Please design the front of a wide drawer in a TV stand. It laps over the edges of an opening 1134 wide, between heights 23 and 332 above the floor. Its ends are flush with the cabinet at x ±585; x is from the middle, positive to the right seen from the front.

Keep 10 clear of the floor. A handle adds 2 on top and must stay below 350. It is screwed on from behind, 11.5 below the upper edge, at x 0, ±256 and ±512; the 3.5 mm screws reach 14 in.

Behind the front:

- drawer sides, 18 thick, centred at x ±545: cam bolts at heights 79.5, 143.5 and 175.5, dowel at 111.5;
- a bearer: cam bolt at x 0, dowel at x 32, height 48;
- the floor: 6 thick, 1085 long, underside at 57, entering 6.5.

Bolt threads are 6.3 x 11; 8 mm dowels enter 12. The pull is 50 N. All edges show. 5,000 a year.

The good face must stay whole, so every hole and the groove are blind and cut from behind. Gloss-faced MDF of 18 mm gives the depth: 6 mm is left under the bolt pilots, 5.5 under the dowel bores and 3 under the handle's pilots.

Finished, the front is 335 high, from 12 to 347. With the handle on, it ends 1 mm below the limit. The panel is cut 1168 x 333 and gets a 1 mm band on all four edges.

The floor's groove is 6.5 wide and 7 deep, which leaves 0.5 of play. It is 1092.5 long with the cutter's round ends, so it stops behind the drawer sides and never reaches an edge in sight.

The sheet lies good face down on the CNC router for all of this in one set-up.

The model, in FreeCAD:

```python
"""Drawer front, centred on the origin; its middle hangs 179.5 above the floor."""

import FreeCAD as App
import Part
from FreeCAD import Vector

WIDTH = 1170
BOARD = 18
BAND = 1
FRONT_H, FRONT_Z = 335, 12
BOX_H = 185
BOX_Z = 35
FLOOR_T = 6
FLOOR_RISE = 22
FLOOR_PLAY = 0.5
GROOVE_W, GROOVE_DEPTH = FLOOR_T + FLOOR_PLAY, 7
PULL_WALL = 2
SLIDE_GAP = 13
PITCH = 32  # System 32
BOLT_THREAD_L = 11
BOLT_PILOT = 5
DOWEL_D = 8
DOWEL_IN_FACE = 12
DOWEL_ROOM = 0.5
TIP_ROOM = 1  # under bolts and screws
SHORT_D, SHORT_L = 3.5, 16
PILOT = {SHORT_D: 2.5}
BOX_FITTING_RISE = 48  # above and below the middle of the drawer side
PULL_SCREWS_X, PULL_SCREW_DROP = (-512, -256, 0, 256, 512), 11.5
OPENING = WIDTH - 2 * BOARD
BOX_W = OPENING - 2 * SLIDE_GAP
BOX_INSIDE_W, BOX_X = BOX_W - 2 * BOARD, (BOX_W - BOARD) / 2
BOX_MID_Z, FLOOR_Z = BOX_Z + BOX_H / 2, BOX_Z + FLOOR_RISE
GROOVE_Z, BEARER_Z = FLOOR_Z + GROOVE_W / 2, FLOOR_Z - BOARD / 2
FRONT_GROOVE_L = BOX_INSIDE_W + 2 * GROOVE_DEPTH
BOTH = (-1, 1)

BOX_FITTINGS_Z = [BOX_MID_Z + s * BOX_FITTING_RISE for s in BOTH]
FRONT_BOLTS = [(s * BOX_X, z) for s in BOTH  # the upper two share a pull on the tall front
               for z in (*BOX_FITTINGS_Z, BOX_FITTINGS_Z[-1] - PITCH)]
BEARER_FRONT_BOLT = (0, BEARER_Z)
FACE_BOLTS = FRONT_BOLTS + [BEARER_FRONT_BOLT]
FRONT_DOWELS = [(s * BOX_X, BOX_FITTINGS_Z[0] + PITCH) for s in BOTH]
BEARER_FRONT_DOWELS = [(PITCH, BEARER_Z)]  # staggered: the bearer only fits cams down
PULL_SCREWS = [(x, FRONT_Z + FRONT_H - PULL_SCREW_DROP) for x in PULL_SCREWS_X]


# The face toward the drawer box, with heights measured from the floor
def inside(x, z):
    return Vector(x, BOARD / 2, z - FRONT_Z - FRONT_H / 2)


def holes(points, diameter, depth):
    return [Part.makeCylinder(diameter / 2, depth, inside(x, z), Vector(0, -1, 0))
            for x, z in points]


length, height = WIDTH - 2 * BAND, FRONT_H - 2 * BAND
front = Part.makeBox(length, BOARD, height, Vector(-length / 2, -BOARD / 2, -height / 2))

# Floor groove
x, r = FRONT_GROOVE_L / 2, GROOVE_W / 2
top, bottom = GROOVE_Z + r, GROOVE_Z - r
outline = Part.Wire([
    Part.LineSegment(inside(-x, bottom), inside(x, bottom)).toShape(),
    Part.Arc(inside(x, bottom), inside(x + r, GROOVE_Z), inside(x, top)).toShape(),
    Part.LineSegment(inside(x, top), inside(-x, top)).toShape(),
    Part.Arc(inside(-x, top), inside(-x - r, GROOVE_Z), inside(-x, bottom)).toShape(),
])
front = front.cut(Part.Face(outline).extrude(Vector(0, -GROOVE_DEPTH, 0)))

# Bolts and dowels
front = front.cut(holes(FACE_BOLTS, BOLT_PILOT, BOLT_THREAD_L + TIP_ROOM))
front = front.cut(holes(FRONT_DOWELS + BEARER_FRONT_DOWELS, DOWEL_D, DOWEL_IN_FACE + DOWEL_ROOM))

# Pull screws, which pass through the pull's wall first
front = front.cut(holes(PULL_SCREWS, PILOT[SHORT_D], SHORT_L + TIP_ROOM - PULL_WALL))

result = front
Part.show(result)
```
